A servo's lead leaves through the end wall of its bottom cover, and this part seals it there and keeps it from chafing or kinking. The wall is 3.5 mm thick. Its hole is a slot with round ends, 5 mm wide and 2.4 mm high, centred 2.4 mm above the cover's underside.

The lead is three separate round cores, 1.2 mm each, side by side and touching. They are threaded through after the part is in place.

Inside, the cover's floor lies 1.3 mm below the hole's centre, and a circuit board begins 1.1 mm behind the wall. Outside there is free space, but nothing may hang below the cover. The part goes in from outside and has to stay in when the lead is tugged; a bead of sealant is added behind it later. Expect rain, mud and heat from the motor. 3,000 a year.

Silicone stays soft in heat and wet, and stretches enough to be pulled through its hole. The neck is 5.2 x 2.6 mm, so the wall squeezes it by 0.1 mm all round.

Behind the wall a flange, 6.4 mm wide and 0.8 mm thick, keeps it in. It is no higher than the neck, because the floor is right below, and it stops 0.3 mm short of the board.

Outside, a boot of 6 x 3.4 mm covers the edge of the hole and supports the cores for 6.2 mm, with its last 1.7 mm tapered. Its underside stays 0.7 mm above the cover's.

The three bores are 1.1 mm and stretch over the 1.2 mm cores. Films of rubber only 0.1 mm thick would stand between them, so a slot 0.6 mm high joins the bores.

Its mould has two halves that part on the middle plane, round one three-lobed core.

CAD program (CadQuery, mm):

```python
"""Grommet. Along x, with the end wall's outer face at x = 0 and the cover's inside toward +x.

z = 0 is the hole's centre, 2.4 mm above the cover's underside.
LENGTH is the case's; TRAY_END_X is the wall's inner face, measured from the case's middle.
"""

import cadquery as cq

LENGTH = 40
TRAY_END_X = -16.5
CORE_D = 1.2
LEAD_HOLE_W, LEAD_HOLE_H = 5, 2.4
GROMMET_SQUEEZE, GROMMET_FLANGE_T = 0.1, 0.8
GROMMET_BORE, GROMMET_WEB = 1.1, 0.6  # stretched over the cores, it grips them for its whole length
BOOT_W, BOOT_H, BOOT_L, BOOT_TAPER_L = 6, 3.4, 4.5, 1.7


def lead_section():
    return (
        cq.Sketch()
        .rarray(CORE_D, 1, 3, 1)
        .circle(GROMMET_BORE / 2)
        .reset()
        .rect(2 * CORE_D, GROMMET_WEB)
        .clean()
    )


wall, neck_h = LENGTH / 2 + TRAY_END_X, LEAD_HOLE_H + 2 * GROMMET_SQUEEZE
neck = cq.Workplane("YZ").slot2D(LEAD_HOLE_W + 2 * GROMMET_SQUEEZE, neck_h).extrude(wall)
flange = (
    cq.Workplane("YZ")
    .workplane(offset=wall)
    .slot2D(BOOT_W + 0.4, neck_h)
    .extrude(GROMMET_FLANGE_T)
)
boot = (
    cq.Workplane("YZ")
    .slot2D(BOOT_W, BOOT_H)
    .extrude(-BOOT_L)
    .faces("<X")
    .workplane()
    .slot2D(BOOT_W, BOOT_H)
    .extrude(BOOT_TAPER_L, taper=15)
)
leads = cq.Workplane("YZ").placeSketch(lead_section()).extrude(LENGTH, both=True)

result = neck.union(flange).union(boot).cut(leads)
```
